- Keeps spray from leaking water joints off the mains parts above them, inside one end of a pump cabinet. 1,000 a year.
- Datum: cabinet centre at floor level; x lengthwise, y to the rear. The end wall's inner face is at x -223, with M4 screws through it at y/z -12/133.5 and 101/133.5.
- Below: water joints and a flow sensor, up to z 96. The sensor's lead rises at x -213, y 18. Another joint lies at x -137, y 102, z 86.
- Above: signal socket from z 128 at y 70; mains filter from z 143.
- A gas regulator on the wall fills y -71 to -39 and z 119 to 151, out to x -191.
- The pump sways on rubber mounts. Its end is at x -166; its oil glass, at y 40, reaches x -172 and z 122.
- Side ledges limit y to 111.

Between the oil glass at z 122 and the signal socket at 128 there is room for only a thin shelf. Its underside is at z 123, and in 1.5 mm sheet its top is at 124.5. Laser-cut and folded DC01 gives shelf, wall and fixing tabs in one piece.

- **Wall:** the joint at y 102 lies farther into the cabinet and could spray over the shelf's inner edge. There, from y 45 to 109, the edge is folded up 72 high. It stands at x -170, 4 from the swaying pump.
- **Lip:** the rest of that edge is turned up 12, which stiffens it.
- **Regulator:** the shelf is stepped back round it, with 3 clear in front and 2 beside.
- **Lead:** a notch 12 wide lets the flow sensor's lead through.
- **Tabs:** two, 16 wide and 18 high, are folded up against the end wall, and each has a hole for an M4 clinch nut. The screws then go in from outside.

CAD program (CadQuery, mm):

```python
"""Splash guard. x and y are the cabinet's; z = 0 is the shelf's underside, 123 above the floor."""

import cadquery as cq

CLINCH_HOLE = 5.4
LENGTH = 450
FRAME_T = 2
END_X = LENGTH / 2
SPLASH_Z, SPLASH_T, SPLASH_X, SPLASH_YS = 123, 1.5, -170, (-72, 109)  # the shelf between the water's joints and the mains
SPLASH_LIP, SPLASH_WALL, SPLASH_STEP = 12, (45, 72), (-188, -37)  # the wall's start and height; the corner round the regulator
SPLASH_TAB, SPLASH_SCREWS, SPLASH_NOTCH = (16, 18), [(y, 133.5) for y in (-12, 101)], (-206, 12, 24)  # the notch passes the flow sensor's lead
LEAD_IN = 0.5
PANEL_X = END_X - FRAME_T

t, bend, (front, rear), (notch_x, *notch_ys), (wall_y, wall_h) = SPLASH_T, 2 * SPLASH_T, SPLASH_YS, SPLASH_NOTCH, SPLASH_WALL
root, edge, close, relief = bend - PANEL_X, SPLASH_X - bend, LEAD_IN - PANEL_X, rear - SPLASH_TAB[0] - 2


def flange(y, x, side, height):
    """The profile of a flange that bends up from the shelf at x, towards +x (side 1) or -x (side -1)."""
    return (
        cq.Workplane("XZ", origin=(0, y, 0))
        .moveTo(x - side * t, 0)
        .lineTo(x, 0)
        .tangentArcPoint((x + side * bend, bend), relative=False)
        .lineTo(x + side * bend, height)
        .lineTo(x + side * t, height)
        .lineTo(x + side * t, bend)
        .tangentArcPoint((x, t), relative=False)
        .lineTo(x - side * t, t)
        .close()
    )


wall_outline = (
    cq.Workplane("YZ")
    .polyline([(front, 0), (rear, 0), (rear, wall_h), (wall_y, wall_h), (wall_y, SPLASH_LIP), (front, SPLASH_LIP)])
    .close()
    .extrude(-END_X)
    .edges("|X and (not <Z)")
    .fillet(3)
)
wall = flange(rear, edge, 1, wall_h).extrude(rear - front).intersect(wall_outline)

shelf = (
    cq.Workplane("XY")
    .polyline([
        (edge, front), (edge, rear), (root, rear), (root, relief), (close, relief), (close, notch_ys[1]),
        (notch_x, notch_ys[1]), (notch_x, notch_ys[0]), (root, notch_ys[0]),
        (root, SPLASH_STEP[1]), SPLASH_STEP, (SPLASH_STEP[0], front),
    ])
    .close()
    .extrude(t)
    .edges("|Z")
    .edges(cq.selectors.BoxSelector((notch_x - 1, notch_ys[0] - 1, 0), (notch_x + 1, notch_ys[1] + 1, t)))
    .fillet(5)
    .edges("|Z")
    .edges(cq.selectors.BoxSelector((root - 1, front - 1, 0), (SPLASH_STEP[0] + 1, SPLASH_STEP[1] + 1, t)))
    .fillet(3)
)

part = wall.union(shelf)
for y, _ in SPLASH_SCREWS:
    part = part.union(flange(y, root, -1, SPLASH_TAB[1]).extrude(SPLASH_TAB[0] / 2, both=True))

holes = (
    cq.Workplane("YZ", origin=(-PANEL_X, 0, 0))
    .pushPoints([(y, z - SPLASH_Z) for y, z in SPLASH_SCREWS])
    .circle(CLINCH_HOLE / 2)
    .extrude(t)
)

result = part.cut(holes)
```
